The base of a restaurant robot needs an outer shell that hides chassis, wheels and electronics and stands up to shoes and chair legs. Forty a year. Datum: the floor on the centreline, 40 mm behind the wheel axle; x left, y rearward, z up.

- Chassis plate: 490 mm wide, y -246 to 194, top at z 102. Blocks on it at x ±228, y -140 and 62 hold the shell's sides.
- A beam 508 mm long crosses at y -81 to 10, its top at z 172. On its ends stand uprights of 36 x 74 mm at x ±236, y -36, leaning back 4.5 degrees.
- A lid of 494 x 486 mm drops in from above, along the uprights.
- In front, a scanner's tunnel 334 mm wide passes through at z 82 to 110.
- Behind, five 22 mm controls at z 135, x -155, -115, -75, 85 and 125.
- At least 35 mm clear of the floor; within 580 x 580 mm.

This is a large open box with its detail on the outside. I vacuum-form it in ABS in a hollow tool, so the tool shapes the visible face. Forming stretches the sheet to a little over twice its area, so it starts 8 mm thick to leave walls of about 3.6 mm on average, thinnest along the top edge. The walls lean in by 1 degree to release. Corners of 100 and 110 mm in plan keep the sheet from thinning sharply.

The shell is 524 mm wide and starts 40 mm above the floor. Its top edge runs at 168 to 184 mm, but rises to 229 mm beside the uprights to cover their feet and the beam's ends. There the side wall passes just outside the uprights.

The top is routed out for lid and uprights in one opening, which leaves a lip of about 12 mm that stiffens the rim. Beside the uprights only 4 mm is left, the edge of the wall itself. The scanner's slot is 29 mm high and about 350 mm wide, and follows the curved front so that the tunnel passes freely. Five holes of 22.3 mm take the controls.

CAD program (FreeCAD, mm):

```python
"""Base shell."""

import FreeCAD as App
import Part
from FreeCAD import Vector
from math import cos, radians, sin, sqrt, tan


class BASE:
    half, front, rear = 262, -305, 211
    front_r, rear_r = 480, 900
    front_corner, rear_corner = 110, 100
    low, draft, wall, edge, lip = 40, 1, 3.6, 7, 12


TOWER = [(-330, 187, 0), (-104, 166, 35), (-78, 229, 12), (22, 229, 16), (62, 177, 60), (240, 177, 0)]  # y, z, radius


class SCAN:  # the slot for the scanner's tunnel
    low, high, cutter, deep, half_angle = 81.5, 110.5, 80, 12, 18.5


class PANEL:
    d, z, x = 22, 135, (-115, 85, 125, -155, -75)


class BEAM:
    top = 172


LEAN = 4.5


class UPRIGHT:
    x, foot_y, thick, wide, corner = 236, -35.6, 36, 74, 15


def arc(start, middle, end):
    return Part.Arc(start, middle, end).toShape()


def line(start, end):
    return Part.LineSegment(start, end).toShape()


def plan(inset, z):
    """The base's outline at height z, drawn in by so much."""
    half, ends = BASE.half - inset, []
    for way, tip, radius, corner in ((-1, BASE.front, BASE.front_r, BASE.front_corner),
                                     (1, BASE.rear, BASE.rear_r, BASE.rear_corner)):
        tip, radius, corner = tip - way * inset, radius - inset, corner - inset
        middle = Vector(0, tip - way * radius, z)
        centre = Vector(half - corner, middle.y + way * sqrt((radius - corner) ** 2 - (half - corner) ** 2), z)
        out = (centre - middle).normalize()
        ends.append((Vector(0, tip, z), centre + out * corner,
                     centre + (out + Vector(1, 0, 0)).normalize() * corner, centre + Vector(corner, 0, 0)))

    def other(p):
        return Vector(-p.x, p.y, p.z)

    (tip0, start0, middle0, end0), (tip1, start1, middle1, end1) = ends
    return Part.Wire([
        arc(other(start0), tip0, start0),
        arc(start0, middle0, end0),
        line(end0, end1),
        arc(end1, middle1, start1),
        arc(start1, tip1, other(start1)),
        arc(other(start1), other(middle1), other(end1)),
        line(other(end1), other(end0)),
        arc(other(end0), other(middle0), other(start0)),
    ])


def drawn_in(z):
    return (z - BASE.low) * tan(radians(BASE.draft))


def base_wall(inset, z0, z1):
    return Part.makeLoft([plan(inset + drawn_in(z), z) for z in (z0, z1)], True, True)


def tower_side(inset):
    """The outline seen from the side, drawn in by so much, at x = -300."""
    corners = [(TOWER[0][0], 0, 0), *TOWER, (TOWER[-1][0], 0, 0)]
    points = [Vector(-300, y, z) for y, z, radius in corners]
    bends = []
    for i, point in enumerate(points):
        back = (points[i - 1] - point).normalize()
        ahead = (points[(i + 1) % len(points)] - point).normalize()
        between = (back + ahead).normalize()
        half = back.getAngle(ahead) / 2
        # outer corners get tighter, inner corners wider
        step = inset if back.cross(ahead).x > 0 else -inset
        corner = point + between * (step / sin(half))
        radius = max(corners[i][2] - step, 0)
        reach = radius / tan(half)
        bends.append((corner + back * reach, corner + between * (radius / sin(half) - radius), corner + ahead * reach))
    edges = []
    for i, (start, middle, end) in enumerate(bends):
        edges.append(line(bends[i - 1][2], start))
        if (end - start).Length > 1e-6:
            edges.append(arc(start, middle, end))
    return Part.Face(Part.Wire(edges))


def shell_body(wall, skirt=0):
    body = base_wall(wall, BASE.low - skirt, 240).common(tower_side(wall).extrude(Vector(600, 0, 0)))
    top = [edge for face in body.Faces if face.BoundBox.ZMin > 100 for edge in face.Edges]
    rim = [edge for edge in top if sum(edge.isSame(other) for other in top) == 1]
    return body.makeFillet(BASE.edge - wall, rim)


def shell_opening(z0, z1):
    """Takes the lid and both uprights."""
    height = z1 - z0
    y = UPRIGHT.foot_y + (TOWER[2][1] - 3 - BEAM.top) * tan(radians(LEAN))
    thick, wide = UPRIGHT.thick + 1.2, UPRIGHT.wide + 4
    uprights = []
    for x in (-UPRIGHT.x, UPRIGHT.x):
        box = Part.makeBox(thick, wide, height, Vector(x - thick / 2, y - wide / 2, z0))
        upright_edges = [e for e in box.Edges if abs(e.Length - height) < 1e-6]
        uprights.append(box.makeFillet(UPRIGHT.corner, upright_edges))
    lid = Part.Face(plan(BASE.lip + 2, z0)).extrude(Vector(0, 0, height))
    return lid.multiFuse(uprights).removeSplitter()


def scan_slot():
    radius = BASE.front_r - SCAN.deep + SCAN.cutter / 2
    r, a = SCAN.cutter / 2, radians(SCAN.half_angle)

    def at(radius, angle):
        return Vector(radius * sin(angle), BASE.front + BASE.front_r - radius * cos(angle), SCAN.low)

    right = at(radius, a) + Vector(cos(a), sin(a), 0) * r
    left = Vector(-right.x, right.y, right.z)
    outline = Part.Wire([
        arc(at(radius + r, -a), at(radius + r, 0), at(radius + r, a)),
        arc(at(radius + r, a), right, at(radius - r, a)),
        arc(at(radius - r, a), at(radius - r, 0), at(radius - r, -a)),
        arc(at(radius - r, -a), left, at(radius + r, -a)),
    ])
    return Part.Face(outline).extrude(Vector(0, 0, SCAN.high - SCAN.low))


def panel_hole(x):
    """On the outside of the shell's rear wall, square to it."""
    radius = BASE.rear_r - drawn_in(PANEL.z)
    y = sqrt(radius ** 2 - x ** 2)
    out = Vector(x, y, radius * tan(radians(BASE.draft))).normalize()
    place = Vector(x, BASE.rear - BASE.rear_r + y, PANEL.z)
    return Part.makeCylinder((PANEL.d + 0.3) / 2, 11, place - out * 8, out)


part = shell_body(0).cut(shell_body(BASE.wall, 5))
part = part.cut(shell_opening(150, 240))
part = part.cut(scan_slot())
for x in PANEL.x:
    part = part.cut(panel_hole(x))

result = part.removeSplitter()
Part.show(result)
```
